A square column, 160 mm wide with 8 mm corners, slides up and down through the top of the robot's tower. The lid closes the gap round it. Datum: column axis; z from the top of the steadying plate beneath.

- Plate: M4 threads at x = ±97, y = ±25, and a bushed hole of 3.2 mm at (89.5, 38) for a lead.
- Tower walls: 3 mm thick, top edge at z = 10, outside x = ±108, y = -108 to 96. The front wall is open over its middle 150 mm. A 3 mm panel bonded on its outside closes it; the panel's top edge slopes inward, from z = 9 down to z = 7.
- Felt wiper on the plate: 174 mm square, 3 mm thick. It must stay put as the column moves.
- Soft safety edge, a frame 184 mm outside, 164 mm inside and 4 mm high, with a lead at (89.5, 38). It must lie under the rim of the column's cap, 168 mm square, which comes down to z = 20.

If a finger is caught, the lift may press with up to 950 N, its own weight included, before it stops. Drips and dust fall on it. 150 pieces a year.

The lid has recesses on both faces and changes thickness, which a formed sheet can't give, and 150 a year don't pay for a mould. I mill it from ABS plate in two set-ups and paint it. ABS also bonds well to plastic tower walls.

The top is 215 × 204 mm and about 5 mm thick, and covers the walls' edges, but not the front panel's. Below it a spigot fits inside the walls and stands on the plate, so a press of 950 N goes down into metal just outside the wiper. Four sunk M4 screws hold it there.

The opening is 163 mm square, 1.5 mm clear of the column all round. A recess under it, 3 mm deep, traps the wiper against the plate.

On top, a recess of 184.4 mm, 2 mm deep, locates the safety edge. The edge then stands 2 mm proud, its top at z = 17, 3 mm below the lowered cap. A 3.4 mm hole takes its lead down.

Over the middle 150 mm a gap of up to 3 mm is left between the lid and the front panel's top edge, which alone would lead water into the tower. I close it with a bead of solvent-free MS polymer sealant, 160 mm long, laid once the panel is bonded on. It covers the panel's top edge and laps 2 mm up the lid's front, and is smoothed to slope outward, so that drips run off down the panel.

The part in OpenSCAD (millimetres):

```openscad
// Tower lid. z counts from the floor: the plate's top, z = 0 in the brief, lies at 887 here.

$fn = 96;
eps = 0.01;

CLEAR_3 = 3.4;
CLEAR_4 = 4.5;
COUNTERBORE_4 = 8;
COUNTERBORE_4_DEPTH = 4.5;
WALL = 3;
BOND = 0.2;
PAINT = 0.1;  // room for paint between the lid and the walls' top edges
TOWER_TOP = 897;
TOWER_TOP_HALF = 108;
LID_Y = [-108, 96];
LID_TOP = 902;
LID_SPIGOT = 10;
LID_CHAMFER = 2;
LID_SCREWS = four(97, 25);
EDGE_W = 184;
EDGE_SUNK = 2;
EDGE_LEAD = [89.5, 38];
COLUMN_W = 160;
COLUMN_R = 8;
WIPER_T = 3;

seat = TOWER_TOP - LID_SPIGOT;

// The corners of a pattern, x and y to each side of the origin.
function four(x, y) = [for (i = [-1, 1], k = [-1, 1]) [i * x, k * y]];

function span(width) = [-width / 2, width / 2];

// A box between two values on each axis, its upright edges rounded, its top edges chamfered.
module block(x, y, z, r, chamfer = 0) {
    hull()
        for (i = [x[0] + r, x[1] - r], k = [y[0] + r, y[1] - r])
            translate([i, k, z[0]]) {
                cylinder(r = r, h = z[1] - z[0] - chamfer);
                if (chamfer > 0)
                    translate([0, 0, z[1] - z[0] - chamfer])
                        cylinder(r1 = r, r2 = r - chamfer, h = chamfer);
            }
}

module disc(d, z0, z1, at = [[0, 0]]) {
    for (p = at)
        translate([p[0], p[1], z0])
            cylinder(d = d, h = z1 - z0);
}

difference() {
    union() {
        // a bead of sealant joins its front to the front panel
        block(span(2 * TOWER_TOP_HALF - 1), LID_Y, [TOWER_TOP + PAINT, LID_TOP], 13, LID_CHAMFER);
        // bonded into both flanks
        block(span(2 * (TOWER_TOP_HALF - WALL - BOND)), [LID_Y[0] + 8, LID_Y[1] - 5],
              [seat, TOWER_TOP + PAINT + eps], 14);
    }
    block(span(COLUMN_W + 3), span(COLUMN_W + 3), [seat - eps, LID_TOP + eps], COLUMN_R + 1.5);
    // for the wiper
    block(span(COLUMN_W + 14.6), span(COLUMN_W + 14.6), [seat - eps, seat + WIPER_T], COLUMN_R + 7);
    block(span(EDGE_W + 0.4), span(EDGE_W + 0.4), [LID_TOP - EDGE_SUNK, LID_TOP + eps], 16);
    disc(CLEAR_3, seat - eps, LID_TOP + eps, [EDGE_LEAD]);
    disc(CLEAR_4, seat - eps, LID_TOP + eps, LID_SCREWS);
    disc(COUNTERBORE_4, LID_TOP - COUNTERBORE_4_DEPTH, LID_TOP + eps, LID_SCREWS);
}
```
